Front flange of a servo motor: it bolts the motor to the machine and carries the front bearing and shaft seal. Datum is the mounting face; sizes run rearward.
- 116 square, pilot 95 j6 standing 3 forward, four M8 bolts on a 130 circle.
- Shaft seal 52 outside, 7 wide, from 1.5.
- Bearing 62 outside, 16 wide, from 13. It floats: a wave spring, 53 to 61 across and 2 high as fitted, pushes it rearward with 200 N. It takes 1,000 N radially, and its ring mustn't creep when warm.
- Housing end face at 11, bore 98 H7, to be sealed to IP65. The housing is 116 across its four faces, which are crowned to R150; its corners are notched for the bolts from 36 off both centre lines, with a radius of 12.5 inside.
- Four M5 screws from behind on a 115 circle, 31° from the horizontal, clamping 5 kN each.
- A 3 mm dowel, 55 from the axis at 285°, stands out 3 from the housing.
- The winding starts at 38.
- 10,000 a year.

With a pilot, a seal seat, a bearing hub and a spigot on one plate, die-cast A380 leaves only the locating faces, the O-ring grooves and the holes to cut. The back is turned first. The front is then turned on the finished spigot, so pilot and bearing seat run true to each other.

The recess floor is a 3.5 mm web. Eight ribs stiffen it in front and eight more behind, between hub and spigot, set half a step round. The back of the plate is cored out under the housing's end face, which closes the pocket. Under the bolt heads the plate is 8 thick.

An aluminium seat opens around a steel ring by about 62 × 10e-6 × 60 = 0.04 mm at 60 K rise. A steel liner would cost a piece, so a groove 1.7 deep in the seat takes an O-ring that holds the outer ring. The spigot, 97.96 across, carries its own O-ring. The M5 threads are blind, so no coolant gets through.

The part in CadQuery (millimetres):

```python
"""Flange."""

import math
import cadquery as cq

FLANGE, FLANGE_T, FLANGE_CORNER = 116, 11, 9
PILOT_D, PILOT_H = 95, 3
BOLT_PCD, BOLT_D = 130, 9
STOCK = 0.5  # left on cast faces that are machined
DRAFT = 1.5
CORE_DRAFT = 3.5
LEAD_IN = 0.5
EDGE_BREAK = 0.3  # on the castings' edges that a hand meets
CAST_BREAK = STOCK + EDGE_BREAK  # a cast chamfer that facing cuts back to the same
SPIGOT_L, SPIGOT_PLAY = 8, 0.04
GLAND_Z = 2.5
GLAND_W = 2.7
GLAND_DEPTH = 1.55
RECESS_D, RECESS_Z = 85, 5
HUB_D, HUB_Z = 60, 1
RIBS, RIB_W, RIB_Z = 8, 2.2, 2.5
MARK_D, MARK_EYE, MARK_PCD, MARK_H = 9.6, 5, 72, 0.3
SEAL_D, SEAL_W, SEAL_Z = 52, 7, 1.5  # DIN 3760 30 x 52 x 7
FLANGE_WALL, FLANGE_WEB_D, PLATE_WALL, JOINT_LAND, BOLT_SEAT_T = 3.5, 47, 3.5, 2.5, 8
FRONT_HUB_D, FRONT_HUB_END, FRONT_SPIGOT_BORE = 70, 30, 88
CROWN_R, LOBE_W, LOBE_EDGE, NOTCH_R = 150, 72, 1.5, 12.5
FRONT_BORE = 98
TIE_PCD = 115
TIE_ANGLE = 31
TIE_D = 5
TIE_ANGLES = [TIE_ANGLE, 180 - TIE_ANGLE, 180 + TIE_ANGLE, -TIE_ANGLE]
TIE_TAP, TIE_DRILL = 8.8, 10  # a bottoming tap leaves 7.6 of full thread, and the screw enters 6.5
DOWEL_D = 3
DOWEL_R = 55
DOWEL_ANGLE = 285
CLOCK_D = 3.3
CLOCK_DRILL = 4.2
FRONT_BEARING = (30, 62, 16)
WAVE_FITTED = 2
FRONT_BEARING_Z = FLANGE_T + WAVE_FITTED
CREEP_RING_Z, CREEP_GROOVE_DEPTH = FRONT_BEARING_Z + FRONT_BEARING[2] / 2, 1.7  # an O-ring keeps the floating ring from creeping round in its warm seat


def tan(degrees):
    return math.tan(math.radians(degrees))


def polar(r, degrees):
    return r * math.cos(math.radians(degrees)), r * math.sin(math.radians(degrees))


def outline(corners):
    """A closed wire through corners (x, y); a third number rounds that corner."""
    wire = cq.Wire.makePolygon([cq.Vector(*c[:2]) for c in corners], close=True)
    for x, y, *radius in corners:
        if radius:
            corner = min(wire.Vertices(), key=lambda v: (v.Center() - cq.Vector(x, y)).Length)
            wire = wire.fillet2D(radius[0], [corner])
    return wire


def rounded_square(side, radius):
    h = side / 2
    return outline([(h, h, radius), (-h, h, radius), (-h, -h, radius), (h, -h, radius)])


def sharp(face):
    """The vertices of a face at which its outline has a kink."""
    ends = [(edge.positionAt(t), edge.tangentAt(t)) for edge in face.Edges() for t in (0, 1)]
    ways = lambda vertex: [way for point, way in ends if (point - vertex.Center()).Length < 1e-4]
    return [vertex for vertex in face.Vertices() if abs(cq.Vector.dot(*ways(vertex))) < 0.999]


def turned(corners):
    """A half section (r, z), revolved about Z."""
    return cq.Workplane("XZ").placeSketch(cq.Sketch().face(outline(corners))).revolve(360, (0, 0, 0), (0, 1, 0))


def tapped(d, depth, drilled, pitch):
    """The half section of a blind tapped hole, from z = 0 down."""
    core = (d - pitch) / 2
    return [(0, 0), (d / 2, 0), (d / 2, -depth), (core, -depth), (core, -drilled), (0, -drilled)]


def clocking_hole():
    """The half section of the blind hole that takes a dowel's free end, from z = 0 down."""
    return [(0, 0), (CLOCK_D / 2, 0), (CLOCK_D / 2, CLOCK_D / 2 / tan(70) - CLOCK_DRILL), (0, -CLOCK_DRILL)]


def holes(half_section, places):
    """Cutters for one hole at each place (x, y, z)."""
    hole = turned(half_section).val()
    return cq.Compound.makeCompound([hole.moved(cq.Location(cq.Vector(*place))) for place in places])


def at_height(wire, z):
    return wire.moved(cq.Location(cq.Vector(0, 0, z)))


def drafted(wire, mouth, depth, draft):
    """A block that narrows with draft from its outline at z = mouth downward."""
    floor = wire.offset2D(-depth * tan(draft), "intersection")[0]
    return cq.Workplane(obj=cq.Solid.makeLoft([at_height(wire, mouth), at_height(floor, mouth - depth)]))


def cored(wire, mouth, depth, draft, radius):
    """The die's core for a pocket that opens toward +Z at z = mouth, with draft and a rounded floor."""
    return drafted(wire, mouth, depth, draft).faces("<Z").edges().fillet(radius)


def rim(piece, z):
    """The outer edges of the largest face that a piece has at a height."""
    faces = [face for face in piece.faces("|Z").vals() if abs(face.Center().z - z) < 1e-4]
    return max(faces, key=lambda face: face.outerWire().Length()).outerWire().Edges()


def spigot(d, root, way):
    """Corners (r, z) of a turned spigot with its O-ring groove, from the root to the lead-in."""
    r, floor = (d - SPIGOT_PLAY) / 2, d / 2 - GLAND_DEPTH
    steps = [(r, 0), (r, GLAND_Z), (floor, GLAND_Z), (floor, GLAND_Z + GLAND_W), (r, GLAND_Z + GLAND_W), (r, SPIGOT_L - LEAD_IN), (r - LEAD_IN, SPIGOT_L)]
    return [(x, root + way * z) for x, z in steps]


DOWEL_AT = polar(DOWEL_R, DOWEL_ANGLE)


def flange_pockets():
    """The back of the plate is cored out round the spigot, under the housing's end face, which shuts it all round"""
    pockets = (
        cq.Sketch()
        .face(body_outline(JOINT_LAND))
        .circle(FRONT_BORE / 2 + STOCK + 0.4, mode="s")
        .push([polar(TIE_PCD / 2, a) for a in TIE_ANGLES])
        .circle(TIE_D, mode="s")
        .push([DOWEL_AT])
        .circle(DOWEL_D, mode="s")
        .rect(TIE_PCD - FRONT_BORE, RIB_W, DOWEL_ANGLE, mode="s")
        .reset()
        .clean()
    )
    face = next(iter(pockets))
    return face.fillet2D(1, sharp(face)).outerWire()


def bolt_seat_outline(grow=0.0):
    near, far = LOBE_W / 2 - grow, FLANGE / 2 - JOINT_LAND + grow
    return outline([(near, near, NOTCH_R + grow), (far, near, 1 + grow), (far, far, FLANGE_CORNER - JOINT_LAND + grow), (near, far, 1 + grow)])


def bolt_seat_core():
    """Each mounting bolt has a shallow cast seat beside the housing, which drains through the bolt's hole. Its mouth flares, so that its rim is still broken after facing"""
    back = FLANGE_T + STOCK
    flare = cq.Solid.makeLoft([at_height(bolt_seat_outline(CAST_BREAK - depth), back - depth) for depth in (0, 1)], True)
    return cored(bolt_seat_outline(), back, back - BOLT_SEAT_T, CORE_DRAFT, 0.5).union(cq.Workplane(obj=flare))


def flange_casting():
    """The flange as it leaves the die, which parts at the back of the plate."""
    back, floor_back = FLANGE_T + STOCK, RECESS_Z + FLANGE_WALL
    lean = tan(CORE_DRAFT)
    seal, web, seat = SEAL_D / 2 - STOCK, FLANGE_WEB_D / 2 - STOCK, FRONT_BEARING[1] / 2 - STOCK
    seal_floor, hub_end, spigot_end = SEAL_Z + SEAL_W - STOCK, FRONT_HUB_END + STOCK, back + SPIGOT_L
    casting = (
        drafted(rounded_square(FLANGE, FLANGE_CORNER), back, FLANGE_T + 2 * STOCK, DRAFT)
        .faces("<Z").edges().chamfer(CAST_BREAK)
        .cut(cq.Workplane().cylinder(4 * FLANGE_T, PILOT_D / 2 - 1))
    )
    middle = turned([
        (seal, HUB_Z), (HUB_D / 2 - 0.3, HUB_Z, 0.5), (HUB_D / 2, RECESS_Z, 0.8),
        (RECESS_D / 2 - (RECESS_Z + PILOT_H) * lean, RECESS_Z, 0.8), (RECESS_D / 2, -PILOT_H - STOCK),
        (PILOT_D / 2 + STOCK, -PILOT_H - STOCK), (PILOT_D / 2 + STOCK + 0.2, -STOCK),
        (FRONT_BORE / 2 + STOCK + 0.25, back), (FRONT_BORE / 2 + STOCK, spigot_end),
        (FRONT_SPIGOT_BORE / 2, spigot_end), (FRONT_SPIGOT_BORE / 2 - 0.6, floor_back, 1.5),
        (FRONT_HUB_D / 2 + 1, floor_back, 1.5), (FRONT_HUB_D / 2, hub_end),
        (seat, hub_end), (seat - 0.75, back, 0.8), (web - 0.25, back), (web, seal_floor), (seal - 0.45, seal_floor, 0.8),
    ])
    casting = casting.union(middle.rotate((0, 0, 0), (0, 0, 1), 180 / RIBS))

    # Ribs across the recess, and behind the floor between bearing hub and spigot
    foot, root = RIB_W / 2 + (RECESS_Z - RIB_Z) * tan(6), RECESS_Z + 0.1
    flank = [(RIB_W / 2, RIB_Z, 0.5), (foot, root, 0.9), (foot + 1.2, root), (foot + 1.2, root + 1)]
    front_rib = (
        cq.Workplane("YZ", origin=(HUB_D / 2 - 1.5, 0, 0))
        .placeSketch(cq.Sketch().face(outline(flank + [(-y, z, *r) for y, z, *r in flank[::-1]])))
        .extrude((RECESS_D - HUB_D) / 2 + 3)
    )
    back_rib = (
        cq.Workplane("YZ", origin=(FRONT_HUB_D / 2 - 1, 0, 0))
        .placeSketch(cq.Sketch().face(outline(
            [(-1.8, floor_back - 1), (1.8, floor_back - 1), (1.25, spigot_end - 2, 0.8), (-1.25, spigot_end - 2, 0.8)])))
        .extrude((FRONT_SPIGOT_BORE - FRONT_HUB_D) / 2 + 2)
    )
    for k in range(RIBS):
        casting = casting.union(front_rib.rotate((0, 0, 0), (0, 0, 1), 360 / RIBS * k))
        casting = casting.union(back_rib.rotate((0, 0, 0), (0, 0, 1), 360 / RIBS * (k + 0.5)))

    # Two round die marks on the floor of the recess
    for d, height in ((MARK_D, MARK_H), (MARK_EYE, 2 * MARK_H)):
        for angle in (180 - 180 / RIBS, 180 + 180 / RIBS):
            place = cq.Vector(*polar(MARK_PCD / 2, angle), RECESS_Z)
            mark = cq.Solid.makeCone(d / 2, d / 2 - height * tan(20), height, place, cq.Vector(0, 0, -1))
            casting = casting.union(cq.Workplane(obj=mark))

    casting = casting.cut(cored(flange_pockets(), back, back - PLATE_WALL, CORE_DRAFT, 0.5))
    seat_core = bolt_seat_core()
    for k in range(4):
        casting = casting.cut(seat_core.rotate((0, 0, 0), (0, 0, 1), 90 * k))
    return casting


def flange_front_cut():
    """Corners (r, z) of the turned face and pilot, from the outside in."""
    return [(FLANGE * 0.7, 0), (PILOT_D / 2, 0), (PILOT_D / 2, LEAD_IN - PILOT_H), (PILOT_D / 2 - LEAD_IN, -PILOT_H),
            (RECESS_D / 2 + EDGE_BREAK, -PILOT_H), (RECESS_D / 2 - 1, 1 + EDGE_BREAK - PILOT_H)]


def flange_seal_cut():
    """Corners (r, z) of the seal's seat, from its mouth inward."""
    return [(SEAL_D / 2 + LEAD_IN, HUB_Z), (SEAL_D / 2, HUB_Z + LEAD_IN), (SEAL_D / 2, SEAL_Z + SEAL_W)]


def flange_bearing_cut():
    """Corners (r, z) of the floating bearing's seat, from its mouth inward."""
    r = FRONT_BEARING[1] / 2
    return [(r + LEAD_IN, FRONT_HUB_END), (r, FRONT_HUB_END - LEAD_IN), (r, FLANGE_T), (FLANGE_WEB_D / 2, FLANGE_T), (FLANGE_WEB_D / 2, SEAL_Z + SEAL_W - 1)]


def bolt_hole():
    """The half section of a mounting bolt's hole, broken at the front face and at the bolt's seat."""
    r = BOLT_D / 2
    return [(0, -STOCK), (r + CAST_BREAK, -STOCK), (r, EDGE_BREAK), (r, BOLT_SEAT_T - EDGE_BREAK),
            (r + EDGE_BREAK + 1, BOLT_SEAT_T + 1), (0, BOLT_SEAT_T + 1)]


def body_outline(inset=0.0):
    """The housing's outline, moved in by inset: four crowned faces; the corners are notched for the mounting bolts and their key."""
    body = cq.Sketch().rect(FLANGE + 2, FLANGE + 2)
    for k in range(4):
        body = body.push([polar(CROWN_R - FLANGE / 2, 90 * k)]).circle(CROWN_R - inset, mode="i").reset()
    body = (
        body.rarray(LOBE_W + FLANGE, LOBE_W + FLANGE, 2, 2)
        .face(rounded_square(FLANGE + 2 * inset, NOTCH_R + inset), mode="s")
        .reset()
        .clean()
    )
    face = next(iter(body))
    return face.fillet2D(LOBE_EDGE, sharp(face)).outerWire()


far, before, behind = FLANGE * 0.7, -PILOT_H - 2, FRONT_HUB_END + 2
spigot_end = FLANGE_T + SPIGOT_L
creep_groove = (
    cq.Workplane(origin=(0, 0, CREEP_RING_Z - GLAND_W / 2))
    .circle(FRONT_BEARING[1] / 2 + CREEP_GROOVE_DEPTH)
    .extrude(GLAND_W)
)
flange = (
    flange_casting()
    .cut(turned([*flange_front_cut(), (RECESS_D / 2 - 1, before), (far, before)]))
    .cut(turned([*flange_seal_cut(), (0, SEAL_Z + SEAL_W), (0, HUB_Z)]))
    .cut(turned([*flange_bearing_cut(), (0, SEAL_Z + SEAL_W - 1), (0, behind), (FRONT_HUB_D / 2 + 1, behind), (FRONT_HUB_D / 2 + 1, FRONT_HUB_END)]))
    .cut(turned([(far, FLANGE_T), *spigot(FRONT_BORE, FLANGE_T, 1), (FRONT_SPIGOT_BORE / 2 - 1, spigot_end), (FRONT_SPIGOT_BORE / 2 - 1, behind), (far, behind)]))
    .cut(creep_groove)
    .cut(holes(bolt_hole(), [(*polar(BOLT_PCD / 2, a), 0) for a in (45, 135, 225, 315)]))
    .cut(holes(tapped(TIE_D, TIE_TAP, TIE_DRILL, 0.8), [(*polar(TIE_PCD / 2, a), FLANGE_T) for a in TIE_ANGLES]))
    .cut(holes(clocking_hole(), [(*DOWEL_AT, FLANGE_T)]))
)
flange = flange.newObject(rim(flange, FLANGE_T)).chamfer(EDGE_BREAK)

result = flange
```
